Main body of a hand-cranked wheatgrass juicer, fixed to a table edge. Datum: auger axis, x = 0 under the feed opening, nose toward -x, z up.

- Auger: radius 21.3 at x = 26, 9.9 at x = -106; tip at -111; 0.6 clearance.
- Strainer strip on the floor: 0.8 thick, 60° wide, x = -112.5 to 30.6, outer radius 11.0 to 23.3.
- Cover: 47.9 spigot seating at x = 31, 44.2 pilot to 28.5; gasket 54 across on the face at x = 33.5; M5 screws at y = ±36.
- Outlet screw: M10 x 1.5, vertical, x = -122.
- Clamp screw: M8, vertical, x = 13; pad 24 x 7.
- Two soft foot sleeves, 2 thick, each with a 4.4 mm bump at y = ±28.
- Table top at z = -95, 10 to 50 thick; 55 mm glass under the juice outlet.
- Crank sweeps beyond x = 53.5.
- Feed opening 75 or more.
- Loads: 1,000 N rearward on the cover, 1,500 N clamping.
- Wet, acidic food. 20,000 a year.

So many faces must hold their places relative to one axis that I make them in one piece: 304, investment cast, then machined at the rear, tapped and polished.

The barrel's wall is 4 mm and the bowl's 2.2 mm, with a mouth of 87 mm. The bore follows the auger at 0.6 mm. Six grooves 1.2 mm deep stop the pulp from turning, and they run out toward the rear so that the wax die's slide can leave. The strip lies in a bed with its tip under a lip, and a 1.2 mm drain beneath it slopes back to a side chute, whose lip is about 62 mm above the table.

The nose passage is 11 mm, and the M10 thread runs right into it. The clamp's upright is 16 x 15 mm. With 1,500 N acting 30 mm from its middle it sees about 81 MPa. The feet reach 49 mm to each side to resist the crank, and a drilled dimple in each sole catches the sleeve's bump.

The part in CadQuery (millimetres):

```python
"""Body."""

import math
import cadquery as cq

OUTLET_THREAD, CLAMP_THREAD, COVER_THREAD = (10, 1.5), (8, 1.25), (5, 0.8)
NOSE_X, CONE_X, REAR_X = -135, -115, 33.5
NOSE_D, NOSE_RISE, CONE_D, REAR_D = 23, 1.5, 27.5, 53
BOSS_X, BOSS_D, BOSS_Z = -122, (21.5, 18.5), 17
RIM_D, MOUTH_D, RIM_Z, RIM_H = 93, 87, 83, 4.5
BOWL = [(22, -2), (26.5, 15), (31.5, 29), (39, 43), (44, 57), (45.5, RIM_Z - RIM_H)]  # radius, height
BOWL_ENDS = [(1, 4), (1, 30)]  # the wall's way at its foot and at the rim
LUG_D, LUG_T = 13, 5.5
LUG_Y, LUG_ROOT_D = 36, 26  # the cover's flange passes between the screws' rings however they stand; the lugs widen toward the barrel
BOWL_BLEND, COLUMN_BLEND, LUG_BLEND, BOSS_BLEND, EDGE_R = 3, 5, 2, 1.5, 1
BARREL_WALL, BOWL_WALL = 4, 2.2
OUTLET_D, THROAT_D, THROAT_X = 11, 15, (-113, -108)  # pulp passage, and the short cone that leads to it
REGISTER_D, REGISTER_L, REAR_STOCK = 48, 2.5, 1  # bored seat of the cover's spigot, and stock for facing
STOP_X = REAR_X - REGISTER_L  # the spigot bottoms here, metal on metal, which holds the cover square
RELIEF_D, RELIEF_L = 44.8, 2.8  # milled room for the cover's pilot
GROOVE_D, GROOVE_DEPTH, GROOVE_END_X = 4, 1.2, 24  # grooves that keep the pulp from turning, from the throat to the auger's collar
GROOVE_ANGLES = (55, 90, 150, 210, 270, 305)  # from straight down toward +y
DRAIN_X, DRAIN_ARC, DRAIN_DEPTH = (-103, -36), 36, 1.2  # channel under the screen, from the pressing turns down to the chute
CHUTE_X, CHUTE_DROP = -44, 9.5
CHUTE_D, CHUTE_WALL, CHUTE_SLOPE, CHUTE_ROOF_Z = 24, 2.5, 15, -16.9
CHUTE_TOP, CHUTE_LIP = (16.5, -6), (41, -31)  # y and z where the open side starts and ends
TABLE_Z, CLAMP_X = -95, 13
COLUMN_X, FRAME_X, FRAME_EDGE_R = (2.5, 27.5), (35, 51), 2.5
WAIST_Z, SHOULDER_Z, SHOULDER_R, ARCH_X, ARCH_Z, ARCH_R = -36, -75, 4, 24, -82, (3, 8)
FRAME_T, JAW_Z, JAW_D, JAW_R = 15, (-172, -158), 20, (12, 4)
FOOT = [(0, 20.5, 14, 22, 0.5), (19, 20, 17.5, 10.5, 2), (49, 18.5, 17.5, 5.5, 2)]  # y, width below and above, height, crown
SLEEVE_WALL = 2
CATCH_Y = 28
DIMPLE = (6, 2.8)
SEAT_PLAY, SEAT_ARC, LIP_X, LIP_PLAY = 0.4, 63, -111.2, 0.35
SCREEN_T = 0.8
SCREEN_X = (-112.5, STOP_X - SEAT_PLAY)
SCREEN_SINK = 0.2  # below the bore
GASKET_GAP = 3.2
COVER_X = REAR_X + GASKET_GAP
EAR_Y = LUG_Y + 8
SPIGOT_L = COVER_X - STOP_X
PILOT_L = 2.5
FRONT_L = SPIGOT_L + PILOT_L
BUSH_FLANGE_T = 2.5
AUGER_X = COVER_X - FRONT_L - BUSH_FLANGE_T
LOOP_R = 8
CLAMP_L = 73
PAD_H = 7
TABLE_T = 12  # the table that the clamp is set to
PAD_Z = TABLE_Z - TABLE_T - PAD_H
AXIS_Z = CLAMP_L + 3 * LOOP_R + CLAMP_THREAD[0] / 2 - PAD_Z
SOLE_Z = TABLE_Z + SLEEVE_WALL
CONE_ANGLE = math.degrees(math.atan((REAR_D - CONE_D) / 2 / (REAR_X - CONE_X)))


def barrel_r(x):
    return (CONE_D + (REAR_D - CONE_D) * (x - CONE_X) / (REAR_X - CONE_X)) / 2


def bore_r(x):
    return barrel_r(x) - BARREL_WALL


def screen_r(x):
    return bore_r(x) + SCREEN_SINK


def bed_r(x):
    return screen_r(x) + SCREEN_T


def axial_plane(angle):
    """Through the barrel's axis: its y points that many degrees from straight down toward +y."""
    a = math.radians(angle)
    return cq.Plane((0, 0, 0), (1, 0, 0), (0, math.cos(a), math.sin(a)))


def sector(outline, arc, middle=0):
    """An outline of (x, radius), revolved through an arc about the barrel's axis."""
    return cq.Workplane(axial_plane(middle - arc / 2)).polyline(outline).close().revolve(arc, (0, 0, 0), (1, 0, 0))


def drilled(d, depth):
    """The room that a drill with a point of 118 degrees leaves."""
    return (
        cq.Workplane("XZ")
        .polyline([(0, 0), (d / 2, 0), (d / 2, depth - 0.3 * d), (0, depth)])
        .close()
        .revolve(360, (0, 0, 0), (0, 1, 0))
    )


def foot_section(y, below, above, height, crown):
    """A flat sole, leaning sides and a crowned top."""
    side = height - crown
    outline = (
        cq.Workplane("XZ", origin=(CLAMP_X, y, SOLE_Z))
        .moveTo(-above / 2, side)
        .lineTo(-below / 2, 0)
        .lineTo(below / 2, 0)
        .lineTo(above / 2, side)
        .threePointArc((0, height), (-above / 2, side))
        .close()
        .val()
    )
    return outline.fillet2D(1, outline.Vertices())


def frame():
    """Column, clamp frame and jaw."""
    # The waist's arc leaves the column straight down and runs into the rounded shoulder
    run, drop = FRAME_X[1] - COLUMN_X[1], WAIST_Z - SHOULDER_Z
    waist_r = (run**2 + drop**2) / (2 * run)
    waist_x = COLUMN_X[1] + waist_r
    shoulder_x = FRAME_X[1] - SHOULDER_R
    shoulder_z = WAIST_Z - math.sqrt((waist_r + SHOULDER_R) ** 2 - (waist_x - shoulder_x) ** 2)
    share = waist_r / (waist_r + SHOULDER_R)
    waist_end = (waist_x + (shoulder_x - waist_x) * share, WAIST_Z + (shoulder_z - WAIST_Z) * share)

    part = (
        cq.Workplane("XZ")
        .moveTo(COLUMN_X[1], 0)
        .lineTo(COLUMN_X[1], WAIST_Z)
        .tangentArcPoint(waist_end, relative=False)
        .tangentArcPoint((FRAME_X[1], shoulder_z), relative=False)
        .lineTo(FRAME_X[1], JAW_Z[0] + JAW_R[0])
        .tangentArcPoint((FRAME_X[1] - JAW_R[0], JAW_Z[0]), relative=False)
        .lineTo(CLAMP_X, JAW_Z[0])
        .lineTo(CLAMP_X, JAW_Z[1])
        .lineTo(FRAME_X[0] - JAW_R[1], JAW_Z[1])
        .tangentArcPoint((FRAME_X[0], JAW_Z[1] + JAW_R[1]), relative=False)
        .lineTo(FRAME_X[0], ARCH_Z - ARCH_R[1])
        .tangentArcPoint((FRAME_X[0] - ARCH_R[1], ARCH_Z), relative=False)
        .tangentArcPoint((ARCH_X, ARCH_Z - ARCH_R[0]), relative=False)
        .lineTo(ARCH_X, SOLE_Z)
        .lineTo(COLUMN_X[0], SOLE_Z)
        .lineTo(COLUMN_X[0], 0)
        .close()
        .extrude(FRAME_T / 2, both=True)
        .faces("|Y")
        .edges()
        .fillet(FRAME_EDGE_R)
    )
    jaw = cq.Workplane(origin=(CLAMP_X, 0, JAW_Z[0])).circle(JAW_D / 2).extrude(JAW_Z[1] - JAW_Z[0])
    foot = cq.Workplane(obj=cq.Solid.makeLoft([foot_section(*row) for row in FOOT], True))
    return part.union(jaw).union(foot).union(foot.mirror("XZ"))


def nose():
    """With the outlet screw's boss; it stands a little above the axis, so that juice runs back."""
    boss_h = BOSS_Z - NOSE_RISE
    boss = (
        cq.Workplane("YZ", origin=(BOSS_X, 0, NOSE_RISE))
        .polyline([(0, 0), (BOSS_D[0] / 2, 0), (BOSS_D[1] / 2, boss_h), (0, boss_h)])
        .close()
        .revolve(360, (0, 0, 0), (0, 1, 0))
    )
    return (
        cq.Workplane("YZ", origin=(NOSE_X, 0, NOSE_RISE))
        .circle(NOSE_D / 2)
        .extrude(2 * (CONE_X - NOSE_X))
        .union(boss)
        .edges("not (%LINE or %CIRCLE)")
        .fillet(BOSS_BLEND)
        .edges("<X or >Z")
        .fillet(EDGE_R)
    )


def chute_trough(inset):
    """The chute's U, run out from under the barrel."""
    r = CHUTE_D / 2 - inset
    return (
        cq.Workplane(axial_plane(-CHUTE_SLOPE))
        .moveTo(CHUTE_X - r, 0)
        .lineTo(CHUTE_X + r, 0)
        .lineTo(CHUTE_X + r, CHUTE_DROP)
        .threePointArc((CHUTE_X, CHUTE_DROP + r), (CHUTE_X - r, CHUTE_DROP))
        .close()
        .extrude(2 * CHUTE_LIP[0])
    )


def chute_side():
    """All that lies behind the chute's slanting, open side."""
    return (
        cq.Workplane("YZ", origin=(CHUTE_X, 0, 0))
        .polyline([(-CHUTE_D, 0), (-CHUTE_D, -AXIS_Z), (CHUTE_LIP[0], -AXIS_Z), CHUTE_LIP, CHUTE_TOP, (0, 0)])
        .close()
        .extrude(CHUTE_D, both=True)
    )


def cover_lugs(rear):
    """The two lugs of the cover screws, one plate that narrows from the barrel to the screws."""
    root, end = LUG_ROOT_D / 2, LUG_D / 2
    lean = math.asin((root - end) / LUG_Y)
    s, c = math.sin(lean), math.cos(lean)
    return (
        cq.Workplane("YZ", origin=(rear, 0, 0))
        .moveTo(-root * s, root * c)
        .threePointArc((0, root), (root * s, root * c))
        .lineTo(LUG_Y + end * s, end * c)
        .threePointArc((LUG_Y + end, 0), (LUG_Y + end * s, -end * c))
        .lineTo(root * s, -root * c)
        .threePointArc((0, -root), (-root * s, -root * c))
        .lineTo(-LUG_Y - end * s, -end * c)
        .threePointArc((-LUG_Y - end, 0), (-LUG_Y - end * s, end * c))
        .close()
        .extrude(-LUG_T - REAR_STOCK)
        .faces("<X")
        .edges()
        .fillet(LUG_BLEND)
    )


def body_outside():
    """The casting before its hollows."""
    rear = REAR_X + REAR_STOCK
    # Barrel, blended into the column
    body = (
        cq.Workplane("XY")
        .polyline([(CONE_X, 0), (rear, 0), (rear, barrel_r(rear)), (CONE_X, CONE_D / 2)])
        .close()
        .revolve(360, (0, 0, 0), (1, 0, 0))
        .edges("<X")
        .fillet(1.5)
        .union(frame())
    )
    column_root = cq.selectors.BoxSelector(
        (COLUMN_X[0] - 1, -FRAME_T, -REAR_D / 2), (COLUMN_X[1] + 1, FRAME_T, -CONE_D / 2)
    )
    body = body.edges(column_root).fillet(COLUMN_BLEND)
    # Bowl with its beaded rim
    bowl = (
        cq.Workplane("XZ")
        .moveTo(*BOWL[0])
        .spline(BOWL[1:], tangents=BOWL_ENDS, includeCurrent=True)
        .lineTo(RIM_D / 2, BOWL[-1][1] + 1)
        .lineTo(RIM_D / 2, RIM_Z)
        .lineTo(0, RIM_Z)
        .lineTo(0, BOWL[0][1])
        .close()
        .revolve(360, (0, 0, 0), (0, 1, 0))
        .edges(cq.selectors.RadiusNthSelector(-1))
        .fillet(1.5)
    )
    bowl_root = cq.selectors.BoxSelector((-REAR_X, -REAR_X, 0), (REAR_X, REAR_X, REAR_X), boundingbox=True)
    body = body.union(bowl).edges(bowl_root).fillet(BOWL_BLEND)
    body = body.union(nose())

    # The two lugs of the cover screws
    def at_lug_root(edge):
        at = edge.Center()
        return rear - REAR_STOCK - LUG_T - 0.1 < at.x < rear - 0.1 and LUG_ROOT_D / 2 < abs(at.y) < REAR_D / 2 + 1

    body = body.union(cover_lugs(rear)).edges().filter(at_lug_root).fillet(LUG_BLEND)
    # Juice chute; its closed end is the swelling under the barrel
    chute = chute_trough(0).cut(chute_trough(CHUTE_WALL)).intersect(chute_side())
    end = axial_plane(-CHUTE_SLOPE).toWorldCoords((CHUTE_X, CHUTE_DROP))
    swelling = cq.Workplane("XY", origin=end.toTuple()).sphere(CHUTE_D / 2 - 0.05)
    return body.union(chute).union(swelling)


def screen_seat():
    """The screen's bed, which starts in a pocket under the lip, and the drain beneath it; each runs out at an even radius."""
    tip, roof = SCREEN_X[0] - SEAT_PLAY, screen_r(SCREEN_X[0]) - LIP_PLAY
    inside, drain = OUTLET_D / 2, [(x, bed_r(x) + DRAIN_DEPTH) for x in DRAIN_X]
    bed = [(tip, bed_r(tip)), (STOP_X, bed_r(STOP_X)), (COVER_X, bed_r(STOP_X)), (COVER_X, inside), (LIP_X, inside), (LIP_X, roof), (tip, roof)]
    channel = [*drain, (0, drain[1][1]), (0, inside), (DRAIN_X[0], inside)]
    return sector(bed, SEAT_ARC).union(sector(channel, DRAIN_ARC))


def groove():
    """It follows the cone at its full depth, and runs out at an even radius."""
    front, back = (cq.Vector(x, 0, -(bore_r(x) + GROOVE_DEPTH - GROOVE_D / 2)) for x in (THROAT_X[1] + 1, REAR_X))
    way = back - front
    limit = cq.Workplane("YZ").circle(bore_r(GROOVE_END_X)).extrude(-NOSE_X, both=True)
    return cq.Workplane(cq.Plane(front, normal=way)).circle(GROOVE_D / 2).extrude(way.Length).intersect(limit)


def barrel_room(past):
    """Bore, pulp passage, grooves and the screen's seat; all of them run out toward the rear, where stock stays for the cover's seat."""
    rear = REAR_X + past
    room = (
        cq.Workplane("XZ")
        .polyline([(THROAT_X[0], 0), (rear, 0), (rear, bore_r(AUGER_X)), *[(x, bore_r(x)) for x in (AUGER_X, THROAT_X[1])], (THROAT_X[0], THROAT_D / 2)])
        .close()
        .revolve(360, (0, 0, 0), (1, 0, 0))
    )
    passage = (
        cq.Workplane("YZ", origin=(NOSE_X - past, 0, NOSE_RISE))
        .circle(OUTLET_D / 2)
        .extrude(THROAT_X[1] - NOSE_X + past)
    )
    room = room.union(passage)
    cutter = groove()
    for angle in GROOVE_ANGLES:
        room = room.union(cutter.rotate((0, 0, 0), (1, 0, 0), angle))
    return room.union(screen_seat())


def bowl_room(past):
    top = RIM_Z + past
    return (
        cq.Workplane("XZ")
        .moveTo(BOWL[0][0] - BARREL_WALL, BOWL[0][1])
        .spline([*[(r - BOWL_WALL, z + 1) for r, z in BOWL[1:-1]], (MOUTH_D / 2, RIM_Z)], tangents=BOWL_ENDS, includeCurrent=True)
        .lineTo(MOUTH_D / 2 + 1, top)
        .lineTo(0, top)
        .lineTo(0, BOWL[0][1])
        .close()
        .revolve(360, (0, 0, 0), (0, 1, 0))
    )


def chute_room():
    """The chute reaches in under the barrel's wall, and opens the drain's floor."""
    a = math.radians(CONE_ANGLE)
    roof = cq.Plane((CHUTE_X, 0, CHUTE_ROOF_Z), (math.cos(a), 0, -math.sin(a)), (math.sin(a), 0, math.cos(a)))
    above = cq.Workplane(roof).rect(4 * CHUTE_D, 8 * CHUTE_D).extrude(2 * CHUTE_D)
    return chute_trough(CHUTE_WALL).cut(above)


body = body_outside()
for room in (barrel_room(2), bowl_room(2), chute_room()):
    body = body.cut(room)

rear_face = cq.Workplane("YZ", origin=(REAR_X, 0, 0))
body = (
    body.cut(rear_face.rect(2 * EAR_Y, REAR_D + 4).extrude(2 * REAR_STOCK))
    .cut(cq.Workplane("YZ", origin=(REAR_X, 0, 0)).circle(REGISTER_D / 2).extrude(REGISTER_L, both=True))
    .cut(cq.Workplane("YZ", origin=(REAR_X, 0, 0)).circle(RELIEF_D / 2).extrude(REGISTER_L + RELIEF_L, both=True))
    .cut(
        cq.Workplane("YZ", origin=(REAR_X, 0, 0))
        .pushPoints([(-LUG_Y, 0), (LUG_Y, 0)])
        .circle(COVER_THREAD[0] / 2)
        .extrude(1.5 * LUG_T, both=True)
    )
    .cut(cq.Workplane("XY", origin=(BOSS_X, 0, NOSE_RISE)).circle(OUTLET_THREAD[0] / 2).extrude(BOSS_Z))
    .cut(cq.Workplane("XY", origin=(CLAMP_X, 0, JAW_Z[0])).circle(CLAMP_THREAD[0] / 2).extrude(JAW_Z[1] - JAW_Z[0]))
)
for y in (-CATCH_Y, CATCH_Y):
    body = body.cut(drilled(*DIMPLE).translate((CLAMP_X, y, SOLE_Z)))

result = body
```
